Under the tail of a three-wheel forklift, two free-rolling wheels share one axle below an upright steering spindle. This part joins axle and spindle.

- Spindle: flat flange, 150 mm across, underside 392 mm above the floor. Six M10 threads come through it on a 120 mm circle, two of them on the travel axis; they must stay clear.
- Axle: 50 mm seat with a press fit, centre 190 mm above the floor, directly below the spindle. It goes in from one side, up to a collar.
- The turning hubs' inner faces stand 62 mm apart; keep 5 mm from each.
- Loads: 18 kN, at worst all on one wheel 89 mm off centre, with 2.7 kN sideways at the floor.
- Wet floors and grit.
- 200 a year.

The load comes up from an axle directly below the flange, so a single upright plate does the job. It is flame cut from 50.8 mm S355, which leaves 5.6 mm to each hub, and then bored.

It is 92 mm wide. Both loads together bend it with 18 kN × 89 + 2.7 kN × 392 = 2.66 kN m at the flange, which is 67 MPa. Across the bore only 42 mm of width remains; even if that section took the whole moment there, it would see about 117 MPa.

The plate is welded all round under the flange, with 16 mm fillets along the flanks and 6 mm across the ends. At 46 mm from the centre, plus a 6 mm fillet, the ends stay clear of the two threads on the travel axis.

The lower corners are rounded to 44 mm, about the axle. The bore has a 1 mm lead-in on the side where the axle enters.

CAD program (CadQuery, mm):

```python
"""Wheel carrier. Welded all round under the spindle's flange: a fillet of 16 along each flank, and of 6 across each end."""

import cadquery as cq

T51 = 50.8
LEAD_IN = 1  # chamfer at the mouth of a seat
REAR_R = 190
CARRIER_TOP = 392
AXLE_D = 50

carrier = (
    cq.Workplane("XY", origin=(0, 0, REAR_R - 46))
    .box(2 * 46, T51, CARRIER_TOP - (REAR_R - 46), centered=(True, True, False))
    .edges("|Y and <Z")
    .fillet(44)
    .faces(">Y")
    .workplane(origin=(0, 0, REAR_R))
    .cskHole(AXLE_D, AXLE_D + 2 * LEAD_IN, 90)
)

result = carrier
```
